Design the barrel of a short double-acting air cylinder, 5 to 7 bar, at up to about 65 °C.

Datum: the end face of the neck it stands on. The neck has a 31 mm bore, a 51 mm flange and six clearance holes for M4 on a 43 mm circle. A 9.95 mm rod passes through on the axis and needs an air seal.

The piston is 24.6 mm long, runs in a 55 mm bore and moves 16.4 mm. It stops on the barrel's floor, where its middle 20 mm touches. Fully out, it is level with the barrel's rim. Its seal sits within 6 mm of its inner end.

A cover closes the outer end with six M3 on a 62 mm circle and a 56.3 mm register, 5 mm deep. Two M5 air fittings go in on one side. A switch collar of 70.05 mm bore clamps outside and senses a magnet in the piston. 400 a year.

The switch must see the magnet through the wall, so the barrel is non-magnetic: 6061-T6, turned from bar and anodised for the seals to run on.

Its length is a sum: 13.5 mm of floor, 16.4 of stroke and 24.6 of piston make 54.5. The floor holds the rod's O-ring groove and M4 threads drilled 10.5 deep. It also holds the inner air passage, a 3 mm hole that comes up 22 mm from the axis, outside the piston's contact.

At 70 mm outside the hoop stress is only 0.7 x 55/(2 x 7.5) = 2.6 MPa. The cover's screws need the wall, not the pressure.

From 44 mm up the bore widens to 56.4, with a 2 mm taper below. The outer air port opens there, so the piston's ring passes its edge untouched at assembly and is then eased into the bore. A 30.95 mm pilot, 2 mm long, centres the barrel in the neck, and a cone joins the 51 mm foot to the body.

The model, in OpenSCAD:

```openscad
// Cylinder.

$fn = 96;

NECK_FLANGE_D = 51;
NECK_CIRCLE = 43;
NECK_SCREWS = 6;
NECK_BORE = 31;
CYLINDER_D = 70;
CYLINDER_L = 54.5;
CONE_L = 5.5;
AIR_PORTS = [9.5, 47.5];
AIR_D = 5;
SPOT_D = 10;
SPOT_DEPTH = 0.5;
BORE_D = 55;
BASE_T = 13.5;
PILOT_L = 2;
PILOT_CHAMFER = 0.5;
ROD_HOLE = 10.3;
// the piston's ring passes the outer port in this wider mouth
MOUTH_D = 56.4;
MOUTH_AT = 44;
LEAD_L = 2;
AIRWAY_D = 3;
AIRWAY_R = 22;
AIR_THREAD = 6;
COVER_CIRCLE = 62;
COVER_SCREWS = 6;
ROD_GROOVE = [7, 2.65, 13.3];  // start, width, floor diameter
RUN = 0.05;
NECK_TAP = [4, 3.3, 9, 10.5];  // thread, core, depth, drilled depth
COVER_TAP = [3, 2.5, 8, 9.5];
eps = 0.01;

spot = CYLINDER_D / 2 - SPOT_DEPTH;

// The sketch of a turned piece, from diameters and heights.
module half_section(points) {
    polygon([for (p = points) [p[0] / 2, p[1]]]);
}

// Drilled down from z = 0.
module blind_thread(d, core, depth, drilled) {
    translate([0, 0, -depth]) cylinder(d = d, h = depth + eps);
    translate([0, 0, -drilled]) cylinder(d = core, h = drilled + eps);
}

module polar(circle_d, count) {
    for (i = [0 : count - 1])
        rotate([0, 0, i * 360 / count]) translate([circle_d / 2, 0, 0]) children();
}

// On the spot face of an air port, z pointing outwards.
module at_port(z) {
    translate([0, -spot, z]) rotate([90, 0, 0]) children();
}

module body() {
    rotate_extrude($fn = 192)
        half_section([
            [ROD_HOLE, -PILOT_L + PILOT_CHAMFER],
            [ROD_HOLE + 2 * PILOT_CHAMFER, -PILOT_L],
            [NECK_BORE - RUN - 2 * PILOT_CHAMFER, -PILOT_L],
            [NECK_BORE - RUN, -PILOT_L + PILOT_CHAMFER],
            [NECK_BORE - RUN, 0],
            [NECK_FLANGE_D, 0],
            [CYLINDER_D, CONE_L],
            [CYLINDER_D, CYLINDER_L],
            [MOUTH_D + 0.7, CYLINDER_L],
            [MOUTH_D, CYLINDER_L - 1],
            [MOUTH_D, MOUTH_AT],
            [BORE_D, MOUTH_AT - LEAD_L],
            [BORE_D, BASE_T],
            [ROD_HOLE, BASE_T]
        ]);
}

difference() {
    body();

    translate([0, 0, ROD_GROOVE[0]]) cylinder(d = ROD_GROOVE[2], h = ROD_GROOVE[1]);

    rotate([180, 0, 0]) polar(NECK_CIRCLE, NECK_SCREWS)
        blind_thread(NECK_TAP[0], NECK_TAP[1], NECK_TAP[2], NECK_TAP[3]);

    translate([0, 0, CYLINDER_L]) polar(COVER_CIRCLE, COVER_SCREWS)
        blind_thread(COVER_TAP[0], COVER_TAP[1], COVER_TAP[2], COVER_TAP[3]);

    // M5 air ports
    for (z = AIR_PORTS)
        at_port(z) cylinder(d = SPOT_D, h = SPOT_DEPTH + eps);
    at_port(AIR_PORTS[1])
        translate([0, 0, -(spot - AIRWAY_R)]) cylinder(d = AIR_D, h = spot - AIRWAY_R + eps);
    at_port(AIR_PORTS[0])
        blind_thread(AIR_D, 4.2, AIR_THREAD, spot - AIRWAY_R + AIRWAY_D);
    translate([0, -AIRWAY_R, AIR_PORTS[0]])
        cylinder(d = AIRWAY_D, h = BASE_T - AIR_PORTS[0] + eps);
}
```
